- Holds a dispensing tool out in front of a vertical slide.
- Datum: the slide's front face.
- Slide: 8 mm thick and 50 mm wide here, with two M5 clearance holes 38 mm apart in a level row. Screws 20 mm long come from behind.
- Tool plate: 8 mm thick, its rear face 74 mm ahead, with the same two holes, countersunk, and M5 screws 20 mm long.
- The needle is 95 mm ahead.
- Load: a 3 kg tool in normal work. If the needle runs onto the work, drive and weight press with up to 200 N.
- Height is free up to 30 mm.
- Indoors; one per robot, 300 robots a year.

A crash of the needle is the worst case: 200 N at 95 mm makes 19 N m at the slide. A plain bar of 6061, 50 mm wide and 15 mm high, sees 19,000 / 1,875 = 10 MPa there, so the metal is hardly loaded.

The joint decides the height. Both screws lie in one level row at mid-height, so they hold the moment over 7.5 mm to the bar's edge: 19,000 / 7.5 = 2.5 kN, or 1.3 kN a screw, which an M5 takes. Half the height would double that.

The bar is milled to 74 mm, with both end faces square, since they set how upright the tool hangs. Each end has two M5 threads 14 mm deep, and the 20 mm screws reach 12 mm into them.

The part in CadQuery (millimetres):

```python
"""Tool arm."""

import cadquery as cq


def pair(half, middle=0):
    return (middle - half, middle + half)


PITCH = {3: 0.5, 4: 0.7, 5: 0.8, 6: 1, 8: 1.25}
DEPTH = 530
MIDDLE = DEPTH / 2
Z_FACE = 146
CARRIAGE_TOP = 24
NEEDLE_Y = MIDDLE
VALVE_W = 26
TOOL_ARM_W, TOOL_ARM_T, TOOL_SCREWS = 50, 15, pair(19)
TOOL_PLATE_T = 8
TOOL_FACE = NEEDLE_Y - VALVE_W / 2
TOOL_ARM_L = TOOL_FACE - TOOL_PLATE_T - Z_FACE - CARRIAGE_TOP


def tap(places, d, depth):
    """A blind thread over a core hole three pitches deeper."""
    return places.cboreHole(d - PITCH[d], d, depth, depth + 3 * PITCH[d])


arm = cq.Workplane("XY").box(TOOL_ARM_W, TOOL_ARM_L, TOOL_ARM_T, centered=(True, False, True))
for end in ("<Y", ">Y"):
    places = arm.faces(end).workplane(origin=(0, 0, 0)).pushPoints([(x, 0) for x in TOOL_SCREWS])
    arm = tap(places, 5, 14)

result = arm
```
